A servo's position sensor must follow its output gear without play. This small piece joins the two. Heights are down from the socket's floor.

- Gear: a steel socket, 4.0 mm round with one square corner cut off at 2.6 mm from the axis, open downward.
- Sensor shaft: 2.0 mm, with one flat 0.5 mm from its axis, in line with the socket's corner. It enters from below.
- A fixed boss ends at 1.6 mm and must not be touched.
- The joint fits one way only, so that neutral is always right.
- Load: the sensor's light drag, reversing all the time.
- It is pushed in by hand tool, without glue.
- 20,000 a year.

The load is small, but any play would show up as steering error. A moulding in PA6 is cheap at this volume and soft enough to be squeezed into both fits.

The outline follows the socket, a circle with one corner, but 0.1 smaller: 3.9 round and cut off at 2.55 from the axis. The hole is a D, with 0.1 of clearance on the 2 mm shaft. Corner and flat lie on the same side, so neither joint can be made the wrong way round.

Moulding scatter would make a full press fit either loose or too tight. Small ribs take it up instead: four outside and three in the hole, each standing 0.1 into its neighbour and crushed on assembly. They are chamfered at the end that enters first, on top outside and below inside.

That is why the outline is smaller than the socket. If it were 0.03 larger, the whole edge would be a press fit after all, with no lead-in and no room for the crushed ribs. As it is, 0.05 stays free on each side, and only the ribs touch the socket's wall.

At 1.4 mm thick the key stays 0.2 clear of the fixed boss.

The model, in FreeCAD:

```python
"""Sensor key. It fits the gear and the sensor's shaft one way only. Crush ribs outside and inside leave it no play.

Z = 0 is its underside, 1.4 below the socket's floor; Z points up, into the socket.
"""

import math
import FreeCAD as App
import Part
from FreeCAD import Vector

SMALL_LEAD_IN = 0.2
FIT = 0.1
KEY_D = 4
KEY_TIP = 2.6
KEY_THICK = 1.4
KEY_RIB_R, KEY_CRUSH, KEY_RIB_OFFSET = 0.4, 0.1, 0.9  # crush ribs: radius, reach into the neighbour, and spacing along the flat faces
POT_SHAFT = 2
POT_FLAT = 0.5
Z_AXIS = Vector(0, 0, 1)


def polar(radius, angle, about=Vector(0, 0, 0)):
    return about + Vector(radius * math.cos(math.radians(angle)), radius * math.sin(math.radians(angle)), 0)


def key_outline(play=0):
    """The section of the sensor key's socket: a circle with one square corner, on +X."""
    r = (KEY_D - play) / 2
    tip = KEY_TIP - play / 2
    half = r * math.sqrt(2) - tip  # half the width of the cut-off corner
    start, end = polar(r, 45), polar(r, -45)
    arc = Part.Arc(start, Vector(-r, 0, 0), end).toShape()
    corner = Part.makePolygon([end, Vector(tip, -half, 0), Vector(tip, half, 0), start])
    return Part.Face(Part.Wire([arc] + corner.Edges))


def blade(play=0):
    """The section of the sensor shaft's end, a D with its flat on +X."""
    r = (POT_SHAFT + play) / 2
    flat = POT_FLAT + play / 2
    half = math.sqrt(r**2 - flat**2)
    start, end = Vector(flat, half, 0), Vector(flat, -half, 0)
    arc = Part.Arc(start, Vector(-r, 0, 0), end).toShape()
    return Part.Face(Part.Wire([arc, Part.LineSegment(end, start).toShape()]))


rib = Part.makeCylinder(KEY_RIB_R, KEY_THICK)
rib = rib.makeChamfer(SMALL_LEAD_IN, [e for e in rib.Edges if abs(e.CenterOfMass.z - KEY_THICK) < 1e-6])

key = key_outline(FIT).extrude(Vector(0, 0, KEY_THICK))  # clear of the socket's wall, which only the ribs touch
key = key.cut(blade(FIT).extrude(Vector(0, 0, KEY_THICK)))

# each rib is turned to keep its seam inside the key
sunk = KEY_RIB_R - KEY_CRUSH
places = []
for side in (-1, 1):
    back, flank = polar(KEY_D / 2 - sunk, side * 135), polar(KEY_D / 2 - sunk, side * 45)
    places.append(App.Placement(back, App.Rotation(Z_AXIS, side * 135 + 180)))
    places.append(App.Placement(polar(KEY_RIB_OFFSET, -side * 45, flank), App.Rotation(Z_AXIS, side * 45 + 180)))

# the inner ribs are upside down
places.append(App.Placement(Vector(-POT_SHAFT / 2 - sunk, 0, KEY_THICK), App.Rotation(Vector(0, 1, 0), 180)))
for side in (-1, 1):
    spot = Vector(POT_FLAT + sunk, side * KEY_RIB_OFFSET / 2, KEY_THICK)
    places.append(App.Placement(spot, App.Rotation(Vector(1, 0, 0), 180)))

key = key.multiFuse([rib.transformed(place.toMatrix()) for place in places]).removeSplitter()

result = key
Part.show(result)
```
